Couplings join the gearbox and axle shafts of a four-wheel robot to loose shafts between them: four per robot, 100 a year.

Datum: the outer face of the axle pinion's bearing. The coupling sits against its inner ring, which is 10 mm across, and must not touch the outer ring. The driving shaft is 6 mm, ends 11 mm from the datum and has a 2.5 mm cross hole at 6 mm. It must be held without play along its axis.

The loose shaft is also 6 mm. It starts 13 mm out and carries a cross pin, 2.5 × 12 mm, at 17 mm. It needs at least 0.5 mm of float each way and must slide out lengthways.

Torque reaches 7 N m in both directions, at up to 4,300 rpm. A fixed guard leaves 7.3 mm of radius round the axis. Grass and water get in.

One round piece, 13 mm across and 24 mm long, does both jobs and leaves 0.8 mm to the guard.

The first 12 mm is bored 6 mm for the driving shaft. A screw pin goes right through: an M4 thread in one wall, and a 2.5 mm hole in the other for its plain end. A nose 8 mm across and 0.8 mm high touches only the bearing's inner ring.

The outer half is bored 6.2 mm, so the loose shaft can slide. A slot 2.7 mm wide and 9 mm deep drives its cross pin and leaves 0.75 mm beneath it for float. The pin bears on 2.9 mm of wall each side; 7 N m at a mean radius of 4.55 mm is 770 N. Over the pin's full width that is only 106 MPa, but a round pin touches a flat wall along a line, where the pressure peaks at about 2,800 MPa.

That pressure wants hardened steel. The part is C45, turned and reamed in one chucking to keep both bores in line, then slotted, hardened at the slotted end and zinc-plated. Left soft, it yields at about 600 MPa of such pressure, and the pin would hammer the slot wider. So that end is induction-hardened and tempered to 55 HRC ahead of plating. Its yield strength is then about 1,750 MPa, and a line contact takes 1.7 times that, about 3,000 MPa, which is just above the pin's peak. The pinned end stays soft, which spares its thread. The part is baked straight after plating, so that hydrogen does not crack it.

CAD program (CadQuery, mm):

```python
"""Drive cup. Pinned through its shaft at one end; at the other a centre shaft floats in it, driven by its cross pin."""

import cadquery as cq

LEAD_IN = 0.3
SHAFT_D = 6
CUP_D = 13
CUP_L = 24
CUP_SCREW = 6
CUP_BORE = 6.2
CUP_SLOT_W = 2.7
CUP_SLOT = 9
CROSS_PIN_D = 2.5

CUP_DEEP = CUP_L / 2

r, bore = CUP_D / 2, CUP_BORE / 2
cup = (
    cq.Workplane("XZ")
    .polyline([
        (SHAFT_D / 2, LEAD_IN), (SHAFT_D / 2 + LEAD_IN, 0), (4, 0), (4, 0.8), (r - 0.5, 0.8), (r, 1.3), (r, CUP_L - 0.5), (r - 0.5, CUP_L),
        (bore + LEAD_IN, CUP_L), (bore, CUP_L - LEAD_IN), (bore, CUP_L - CUP_DEEP), (SHAFT_D / 2, CUP_L - CUP_DEEP),
    ])
    .close()
    .revolve(360, (0, 0, 0), (0, 1, 0))
)

# this end is induction-hardened to 55 HRC before plating; bake after plating
slot = (
    cq.Workplane("XY", origin=(0, 0, CUP_L - CUP_SLOT))
    .rect(CUP_SLOT_W, CUP_D + 2)
    .extrude(CUP_SLOT + 1)
)

# M4 screw on +x, cross pin on -x, each through one wall into the bore
screw_hole = cq.Workplane("YZ", origin=(1, 0, CUP_SCREW)).circle(4 / 2).extrude(r)
pin_hole = cq.Workplane("YZ", origin=(-1, 0, CUP_SCREW)).circle(CROSS_PIN_D / 2).extrude(-r)

result = cup.cut(slot).cut(screw_hole).cut(pin_hole)
```
